The lower front of a rounded hotel robot needs a cover that hides the wheels and takes knocks from shoes and luggage. With x sideways, y back and z up from the floor, the outer skin follows |x/a|^3.1 + |y/b|^3.1 = 1, where a and b are 197.0 and 237.5 mm at z 36, 206.7 and 241.7 at z 99, and 214.6 and 245.2 at z 163. Side covers meet it at y −105 with a 0.6 mm gap. A scanner looks out just above z 163, and the floor must stay clear below z 30. Two sonar units sit behind it at x ±96, z 99; each has two parallel 10 mm eyes, 22 mm apart on a level line and square to the skin between them. The cover is held by glue on a bracket behind its middle, 92 mm wide and from z 41.5 to 150, which is screwed to the robot's base plate. The cover is painted to match its neighbours. 100 are needed a year.

A thin curved cover at 100 a year suits thermoforming, and ABS forms easily, takes paint and gives under a kick instead of denting.

The skin widens upward: the front moves out 7.7 mm over 127 mm of height, about 3.5°, and the sides lean more. The sheet therefore draws out of a hollow tool without undercuts. In such a tool the outside is the exact face, which has to match its neighbours, and the glue behind takes up the sheet's uneven thickness.

The wall is drawn at 3 mm. The cover runs from z 36 to 163, so it clears the floor and stays below the scanner's view. Its ends stop at y −105.3, half the seam's gap.

Each sonar eye gets a 10.2 mm hole. The two holes of a pair are drilled parallel, square to the skin between them, because both eyes sit on one rigid block. Holes that each followed the curve would bind on them.

The part in build123d (millimetres):

```python
"""Front skirt."""

import math
from functools import cache
from build123d import *

Z = Vector(0, 0, 1)
SIDES = (1, -1)
CUT, KEEP = Mode.SUBTRACT, Mode.INTERSECT
SEAM = 0.3
EGG = [(30, 196, 237), (250, 223, 249), (480, 233, 253), (720, 214, 232), (920, 150, 164)]  # the back repeats the front
FULLNESS = 3.1
SKIRT_Z = 36
SLOT_Z = 163
COVER_T = 3
SKIRT_SEAM_Y = 105
SONAR_X = 96
SONAR_Z = 99
SONAR_PITCH = 22
SONAR_HOLE = 10.2


def block(xs, ys, zs, mode=Mode.ADD):
    add(Solid.make_box(abs(xs[1] - xs[0]), abs(ys[1] - ys[0]), abs(zs[1] - zs[0]), Plane((min(xs), min(ys), min(zs)))), mode=mode)


def span(size, middle=0):
    return middle - size / 2, middle + size / 2


def rounds(places, d, z0, z1, mode=Mode.ADD):
    """A cylinder from z0 to z1 along each place's z axis."""
    add([Solid.make_cylinder(d / 2, z1 - z0, Plane(p * Pos(0, 0, z0))) for p in places], mode=mode)


TURNS = [math.radians(90 + 7.5 * k) for k in range(48)]


def girth(z):
    """Half width and half depth at a height, on the smooth curve through the rows."""
    return [sum(row[i] * math.prod((z - other[0]) / (row[0] - other[0]) for other in EGG if other is not row) for row in EGG) for i in (1, 2)]


def oval(a, b, turn, n):
    c, s = math.cos(turn), math.sin(turn)
    return Vector(a * c, b * s) / (abs(c) ** n + abs(s) ** n) ** (1 / n)


def skin_normal(z, turn):
    point = lambda z, t: oval(*girth(z), t, FULLNESS) + Z * z
    return (point(z, turn + 0.001) - point(z, turn - 0.001)).cross(point(z + 1, turn) - point(z - 1, turn)).normalized()


def skin_point(z, turn, inset=0, square=True):
    """The point at that height which lies inset under the skin, measured square to it or level."""
    normal = skin_normal(z, turn)
    out = Vector(normal.X, normal.Y)
    return oval(*girth(z), turn, FULLNESS) + Z * z - out * (inset / out.length ** (2 if square else 1))


def skin_place(x, z, back=True, inset=0):
    """The place on the back or front at x and z, with its z axis pointing out."""
    low, high = 0, math.pi
    for _ in range(30):
        turn = (low + high) / 2
        low, high = (turn, high) if skin_point(z, turn, inset).X > x else (low, turn)
    turn = turn if back else -turn
    normal = skin_normal(z, turn)
    return Plane(skin_point(z, turn, inset), Z.cross(normal), normal).location


def loop(points):
    return Face(Wire(Edge.make_spline(points, periodic=True, parameters=list(range(len(points) + 1)))))


@cache
def egg(inset=0):
    with BuildPart() as p:
        loft([loop([skin_point(z, t, inset) for t in TURNS]) for z in range(10, 941, 93)])
    return p.part


def peel(t):
    """Leaves of the part what lies in the egg's skin."""
    add(egg(), mode=KEEP)
    add(egg(t), mode=CUT)


SONAR_PLACES = [skin_place(side * SONAR_X, SONAR_Z, back) for back in (False, True) for side in SIDES]


def sonar_eyes(places):
    return [p * Pos(side * SONAR_PITCH / 2, 0, 0) for p in places for side in SIDES]


with BuildPart() as p:
    block(span(600), (-300, -SKIRT_SEAM_Y - SEAM), (SKIRT_Z, SLOT_Z))
    peel(COVER_T)
    rounds(sonar_eyes(SONAR_PLACES[:2]), SONAR_HOLE, -8, 3, CUT)

result = p.part
```
